Design the left-hand carrier for a track's lower wheels and the brush arms. Datum: x from the robot's middle, z from the glass, y outward from the body's flat side.

- Body and arms: M8 screws at x ±31 and ±75, z 80. The arms bear on a plane at y 81.
- Wheels: M6 through bolts at x ±38, ±113, ±168, z 37.5, and at x ±219.4, z 42.5, in sleeves 74.7 long.
- Pulleys: 93.6 across, at x ±177, z 103; the front one slides 20 back.
- Belt: 70 wide, from y 7 to 77; its tooth tips on the lower run are at z 20.5.
- Tensioner block: stands at z 108, x 2, y 28, with two M5 screws 13 apart in x.
- Carrying bracket: on the outside, M6 at x -78, 0 and 78, z 56.

The belt pulls each end wheel with 390 N inward and 390 N up toward its pulley, 72.5° from level. The ground adds 220 N upward at the rear. Always wet. 150 a year.

Every wheel bolt needs support at both ends, and the arms need a stiff outer face, so this is an upturned channel: two walls joined by a top. It is laser-cut from 3 mm 5052, bent and powder coated. All holes are cut in the flat blank, so the walls match.

The walls' outer faces are 81 mm apart, which leaves 75 for the 74.7 mm sleeves; the bolts draw the walls in. The top at z 108 spans only x -114 to 81, between the pulleys, and a 45° lip ends it at the front. It stays 12 mm clear of the front pulley slid back. Below the pulleys the walls go on to x ±231 as low arms. Their lower edge at z 24 clears the belt's teeth by 3.5 mm on the lower run. At its corners, where the belt turns up round the end wheels, that shrinks to 0.2 mm; there the belt stays clear because it runs between the walls, 0.7 mm from the outer one once the bolts have drawn them in.

The rear arm is weakest at x -132, where it is 28 mm high. The upward load is 390 x sin 72.5° + 220 = 592 N, 87 mm away: 51.7 N·m over two walls gives 66 MPa, and the inward pull adds about 6.

Six further holes stand in the top.

The part in OpenSCAD (millimetres):

```openscad
// Left track frame. Here y runs from the robot's middle, so the body's flat side is at y 193.

$fn = 96;
eps = 0.5;

CLEAR_5 = 5.5;
CLEAR_6 = 6.6;
CLEAR_8 = 9;
RELIEF = 0.6;  // how far a bend stops short of a corner
TUB_Y = 193;
BELT_PITCH = 10;
BELT_LAND = 0.92;
BELT_TOOTH = [5.3, 3.5, 2.5];
WHEEL_D = 34;
WHEEL_Z = 37.5;
WHEEL_XS = [-168, -113, -38, 38, 113, 168];  // the road wheels only roll on the lower run
CORNER_X = 219.4;
CORNER_TEETH = 16;
CORNER_R = CORNER_TEETH * BELT_PITCH / (2 * PI);
CORNER_Z = WHEEL_Z - WHEEL_D / 2 - BELT_TOOTH[2] - BELT_LAND + CORNER_R;
FRAME_T = 3;
FRAME_Y = 274;
FRAME_TOP = 108;
FRAME_LIP = 18;
FRAME_END = 231;
FRAME_END_Z = [54, 24];
FRAME_X0 = -114;  // ends of the top face
FRAME_X1 = 81;
FRAME_HOLES = [[245, 8.5], [258, 5.5]];  // y, diameter
FRAME_HOLE_XS = [-80, -16, 48];
JACK_X = 2;
JACK_Y = 221;
JACK_SCREWS = 13;
BRACKET_SCREWS = [-78, 0, 78];
BRACKET_SCREW_Z = 56;
PIVOT_X = 31;
PIVOT_Z = 80;
CLAMP_REACH = 44;
SIDES = [1, -1];

BEND_R = 2 * FRAME_T;  // outer radius; the inner one is the sheet's thickness
BEND_Z = FRAME_TOP - BEND_R;
BEND_Y0 = TUB_Y + BEND_R;
BEND_Y1 = FRAME_Y - BEND_R;
LIP_BEND_X = FRAME_X1 - BEND_R * tan(45 / 2);

// The side walls, up to where they bend into the top
WALL = [
    [FRAME_X0, BEND_Z],
    [FRAME_X1 + BEND_R, BEND_Z],
    [135, 54],
    [FRAME_END, FRAME_END_Z[0]],
    [FRAME_END, FRAME_END_Z[1]],
    [-FRAME_END, FRAME_END_Z[1]],
    [-FRAME_END, FRAME_END_Z[0]],
    [-132, 52],
    [FRAME_X0, 70]
];

SPACERS = [for (s = SIDES, reach = [0, CLAMP_REACH]) [s * (PIVOT_X + reach), PIVOT_Z]];
AXLE_HOLES = [
    for (x = WHEEL_XS) [x, WHEEL_Z],
    for (s = SIDES) [s * CORNER_X, CORNER_Z]
];

function arc(centre, r, from, to) =
    let (n = ceil($fn * abs(to - from) / 360))
    [for (i = [0:n]) let (a = from + (to - from) * i / n) centre + r * [cos(a), sin(a)]];

// Extrudes an outline in x and z from y0 to y1.
module across(y0, y1) {
    translate([0, y1, 0])
        rotate([90, 0, 0])
            linear_extrude(y1 - y0)
                children();
}

// A hole inward from the outer wall.
module side_hole(x, z, d, depth) {
    translate([x, FRAME_Y - depth - eps, z])
        rotate([-90, 0, 0])
            cylinder(d = d, h = depth + 2 * eps);
}

// A hole down through the top.
module top_hole(x, y, d) {
    translate([x, y, FRAME_TOP - FRAME_T - eps])
        cylinder(d = d, h = FRAME_T + 2 * eps);
}

// The top with its bends into both walls.
module channel() {
    leg_z = BEND_Z - BEND_R;
    near = [BEND_Y0, BEND_Z];
    far = [BEND_Y1, BEND_Z];
    translate([FRAME_X0, 0, 0])
        rotate([90, 0, 90])
            linear_extrude(LIP_BEND_X - RELIEF - FRAME_X0)
                polygon(concat(
                    [[FRAME_Y, leg_z]],
                    arc(far, BEND_R, 0, 90),
                    arc(near, BEND_R, 90, 180),
                    [[TUB_Y, leg_z], [TUB_Y + FRAME_T, leg_z]],
                    arc(near, FRAME_T, 180, 90),
                    arc(far, FRAME_T, 90, 0),
                    [[FRAME_Y - FRAME_T, leg_z]]
                ));
}

// The top and the sloping lip at its end, with relief beside the bend.
module top_and_lip() {
    centre = [LIP_BEND_X, BEND_Z];
    outer = arc(centre, BEND_R, 90, 45);
    inner = arc(centre, FRAME_T, 45, 90);
    tip = [FRAME_X1 + FRAME_LIP, FRAME_TOP - FRAME_LIP];
    lip_end = [tip, tip - FRAME_T * [cos(45), sin(45)]];
    top_end = [[FRAME_X0, FRAME_TOP - FRAME_T], [FRAME_X0, FRAME_TOP]];

    across(BEND_Y0 + RELIEF, BEND_Y1 - RELIEF)
        polygon(concat(outer, lip_end, inner, top_end));
    across(BEND_Y0, BEND_Y1)
        polygon(concat([outer[0], inner[len(inner) - 1]], top_end));
    across(BEND_Y0, BEND_Y1)
        polygon(concat([outer[len(outer) - 1]], lip_end, [inner[0]]));
}

// An upturned channel that carries the road wheels and the brush arms.
module left_track_frame() {
    difference() {
        union() {
            channel();
            top_and_lip();
            for (y = [TUB_Y, FRAME_Y - FRAME_T])
                across(y, y + FRAME_T)
                    polygon(WALL);
        }
        for (p = SPACERS)
            side_hole(p[0], p[1], CLEAR_8, FRAME_Y - TUB_Y);
        for (p = AXLE_HOLES)
            side_hole(p[0], p[1], CLEAR_6, FRAME_Y - TUB_Y);
        for (x = BRACKET_SCREWS)
            side_hole(x, BRACKET_SCREW_Z, CLEAR_6, FRAME_T);
        for (s = SIDES)
            top_hole(JACK_X + s * JACK_SCREWS / 2, JACK_Y, CLEAR_5);
        for (hole = FRAME_HOLES, x = FRAME_HOLE_XS)
            top_hole(x, hole[0], hole[1]);
    }
}

left_track_frame();
```
